Each side of a robot's lower arm has a cover, and this gasket seals its rim against coolant; with two an arm, 6,000 are needed a year. The datum is the shoulder joint's axis, y to the rear and z up the arm. The cover's outline runs round (50, 140) at 53 mm radius and round (0, 330) at 55 mm. Between them it passes (104, 161), (102, 201), (94, 243), (80, 283) and (65, 319) behind, and (−37, 281), (−22, 250), (−12, 217), (−7, 185) and (−4, 157) in front. The casting offers a land about 5.5 mm wide inside that line. M4 screws stand near (31, 99), (95, 190), (70, 288), (44, 347), (−13, 376), (−47, 324), (−15, 253), (0, 186) and (3, 157), on bosses 10 mm across. Steel sleeves, 6 mm across, hold the gap at 1 mm.

With the gap held at 1 mm by sleeves, 1.5 mm closed-cell nitrile foam is squeezed by a third all the way round, whatever the screws' torque. It is soft enough to follow a moulded rim and takes up no coolant.

The band is 5 mm wide and starts 0.4 mm inside the cover's outline, so it fills the casting's land and doesn't show. The screws stand further in, 7.5 mm from the outline. There the band widens into eyes 13 mm across, which join it and cover the bosses completely. Their 6.6 mm holes clear the sleeves by 0.3 mm all round and leave a sealing ring of about 1.6 mm on each boss.

The gasket has no top or bottom, so turning it over fits it to the opposite side of the arm. One cutting die makes both.

The model, in CadQuery:

```python
"""Arm gasket, laid flat: the origin is on the shoulder joint's axis, x is the arm's y (to the rear), y is the arm's z (up the arm), and z is the thickness."""

import math
import cadquery as cq

ARM_LONG = 330
J3 = (0, ARM_LONG)  # in the lower arm


def polar(centre, radius, *angles):
    return [(centre[0] + radius * math.cos(math.radians(a)), centre[1] + radius * math.sin(math.radians(a))) for a in angles]


def slopes(points):
    """The tangents of a closed cubic spline at its points."""
    count, fade = len(points), math.sqrt(3) - 2
    return [cq.Vector(*(sum(-3 * fade ** j * (points[(k + j) % count][i] - points[k - j][i]) for j in range(1, 8)) for i in range(2))) for k in range(count)]


def inset(outline, by):
    """An anticlockwise outline, moved inward."""
    return [(u - by * way.y / way.Length, v + by * way.x / way.Length) for (u, v), way in zip(outline, slopes(outline))]


GASKET_SHEET = 1.5
GASKET_HOLE = 6.6
CHEEK_R = 55
ARM_BOW = (50, 140)  # centre of the kidney's lower end
ARM_RIM = [*polar(ARM_BOW, 53, 186, 203, 217, 229, 240, 251, 262, 273, 285, 300, 320, 346), (104, 161), (102, 201), (94, 243), (80, 283), (65, 319),
           *polar(J3, CHEEK_R, 22, 52, 82, 112, 142, 172, 202), (-37, 281), (-22, 250), (-12, 217), (-7, 185), (-4, 157)]
ARM_SCREWS = [4.5, 12.75, 15.2, 17, 19.8, 22.5, 25, 27, 28]  # places along the rim, counted in its points
SCREW_INSET = 7.5


def screws_of(rim, screws):
    line = inset(rim, SCREW_INSET)
    ways, spots = slopes(line), []
    for at in screws:
        a, b, t = int(at), (int(at) + 1) % len(line), at % 1
        p = cq.Vector(line[a]) * ((1 + 2 * t) * (1 - t) ** 2) + ways[a] * (t * (1 - t) ** 2) + cq.Vector(line[b]) * (t * t * (3 - 2 * t)) + ways[b] * (t * t * (t - 1))
        spots.append((round(p.x, 1), round(p.y, 1)))
    return spots


def hoop(points):
    """A smooth closed line through points, starting at the last one, where a screw pad covers the seam."""
    way = slopes(points)[-1]
    loop = [cq.Vector(p) for p in (points[-1], *points)]
    edge = cq.Edge.makeSpline(loop, tangents=[way, way], parameters=list(range(len(loop))), scale=False)
    return cq.Wire.assembleEdges([edge])


spots = screws_of(ARM_RIM, ARM_SCREWS)

pads = cq.Workplane("XY").pushPoints(spots).circle(6.5).extrude(GASKET_SHEET)
holes = cq.Workplane("XY").pushPoints(spots).circle(GASKET_HOLE / 2).extrude(GASKET_SHEET)

result = (
    cq.Workplane("XY")
    .newObject([hoop(inset(ARM_RIM, 0.4)), hoop(inset(ARM_RIM, 5.4))])
    .toPending()
    .extrude(GASKET_SHEET)
    .union(pads)
    .cut(holes)
)
```
